- Cushions first-aid goods from below in a drone's cargo box.
- It lies on the box's flat floor, between four upright wall liners that leave 234.8 × 179.8 mm.
- Above the box's floor there is 139.5 mm to the lid's liner. A logger on that liner hangs down 12 mm.
- The goods need 105 mm of clear height.
- Load: 2 kg of goods at three times weight in a hard landing, 59 N.
- Light, since it flies; dry inside.
- 60 a year.

Soft, light and flat: a rectangle of foam sheet, cut by laser, so no cutting die is needed for 60 pieces a year.

It is cut to the full 234.8 × 179.8 mm. Foam gives a little, so it needs no play, and goods can't slip into a gap at the walls.

Thickness is the only real choice. Up to 22 mm would fit under the goods and logger. I take 10 mm, which leaves 117.5 mm clear, 12 mm more than asked, for goods that are packed badly. Spread over the whole panel, 59 N is only 1.4 kPa. Small hard items press more, so the cushioning is to be drop-tested with real goods.

The model, in build123d:

```python
"""Floor liner."""

from functools import cache
from build123d import *

BOX_SIZE = (258, 203, 145.5)
BOX_Z = 26.5
BOX_WALL = 1.6
LINER_T = 10
LATCH_Z = 156
LATCH_STUDS = (-10, -28)
LATCH_PAD = (1.4, 16, 30)
BOX_INNER = (BOX_SIZE[0] - 2 * BOX_WALL, BOX_SIZE[1] - 2 * BOX_WALL)
LINER_FLOOR = (BOX_INNER[0] - 2 * LINER_T, BOX_INNER[1] - 2 * LINER_T)
LINER_WINDOW = (LATCH_PAD[1] + 3, LATCH_PAD[2] + 3)


@cache
def make_liner_panel(long, wide, slot=False):
    with BuildPart() as part:
        with BuildSketch():
            Rectangle(long, wide)
            if slot:  # only in the two end wall liners, for the nuts of the box's latches; the floor liner has none
                with Locations((0, LATCH_Z + sum(LATCH_STUDS) / 2 - BOX_Z - BOX_WALL - wide / 2)):
                    RectangleRounded(*LINER_WINDOW, 1, mode=Mode.SUBTRACT)
        extrude(amount=LINER_T)
    return part.part


result = make_liner_panel(*LINER_FLOOR)
```
